Please design the cover for the hand hole in a palletizer's steel column. Fitters reach through this hole to tighten the screws that hold the robot arm, so the cover comes off at installation and at service.

Take the hole's centre as datum. The hole is 120 mm across, in a flat face 188 mm wide. The column wall has four M5 threads, 72 mm to each side and 65 mm above and below the centre. A weld runs across 81 mm above the centre, and the cabinet's roof lies 82 mm below it.

The cover keeps fingers and carton dust out and carries no load beyond a knock. It is in plain sight indoors, on a black column. We need 300 a year.

The cover only has to bridge a 120 mm hole and survive knocks, so a flat plate will do. I cut it by laser from 2 mm DC01 and powder coat it black like the column. A folded rim would add stiffness that nothing here needs.

The outline follows from the threads. At ±72 and ±65 mm, with 13 mm from each hole's centre to the edge, the plate becomes 170 × 156 mm. That laps the hole by 25 mm at the sides and 18 mm above and below. It stays 3 mm clear of the weld and 4 mm clear of the cabinet's roof.

The four holes are 5.5 mm, ordinary clearance for M5, and button heads keep the face low. The corners are rounded at 10 mm because people work beside it.

The part in OpenSCAD (millimetres):

```openscad
// Column cover.

$fn = 96;
eps = 0.3;

HAND_COVER = [170, 156, 2];
HAND_COVER_SCREWS = [for (x = [-72, 72], y = [-65, 65]) [x, y]];
SCREW_CLEARANCE = 5.5;  // M5
CORNER = 10;


// A flat piece on z = 0, centred, with rounded corners.
module plate(width, height, t, corner) {
    linear_extrude(t)
        offset(r = corner)
            square([width - 2 * corner, height - 2 * corner], center = true);
}


// Clearance holes through the cover.
module hand_cover_holes() {
    for (p = HAND_COVER_SCREWS)
        translate([p[0], p[1], -eps])
            cylinder(d = SCREW_CLEARANCE, h = HAND_COVER[2] + 2 * eps);
}


difference() {
    plate(HAND_COVER[0], HAND_COVER[1], HAND_COVER[2], CORNER);
    hand_cover_holes();
}
```
